If both limit switches fail, a gantry's carriage of 1950 kg runs into an end stop at 0.83 m/s. This is the plate that holds the stop's buffer.

- Datum: the top of the stop's base plate, which is 120 mm wide.
- The carriage's edge strikes 67 mm above it.
- The buffer is 63 mm in diameter and 50 mm long, with an M12 stud 17 mm long.
- The upright is welded to the base. Behind its middle stands a rib, 10 mm thick and 70 mm high, welded to both.
- The peak force may reach about 54 kN.
- The buffer must be replaceable from the carriage's side.
- 80 a year.

The blow carries 0.5 x 1950 x 0.83² = about 670 J. Half of the buffer's length absorbs that at a mean of 27 kN, and I count on twice as much at the peak.

The plate is 120 x 100 x 20 mm in S235. Standing alone, it would see 54 kN x 67 mm on its foot, about 450 MPa, and fold. The rib behind it carries the push into the base, so the plate only has to spread the buffer's pressure to the rib. Over that short reach, 20 mm stays near 60 MPa.

The same 20 mm hold the whole stud in an M12 thread, so a new buffer simply screws in from the front. The thread is 67 mm up, in line with the carriage's edge. A height of 100 mm backs the buffer right to its rim, at 98.5 mm. The piece is laser-cut, then drilled and tapped.

The part in CadQuery (millimetres):

```python
"""Stop upright, drawn lying flat about its middle: y points up, and the top of the base is at y = -50."""

import cadquery as cq

STOP_UPRIGHT = (120, 100, 20)
BIG_BUFFER = (63, 50, 12)
BUFFER_HEIGHT = 67

width, height, thickness = STOP_UPRIGHT

result = (
    cq.Workplane("XY")
    .rect(width, height)
    .extrude(thickness)
    .cut(
        cq.Workplane("XY")
        .center(0, BUFFER_HEIGHT - height / 2)
        .circle(BIG_BUFFER[2] / 2)
        .extrude(thickness)
    )
)
```
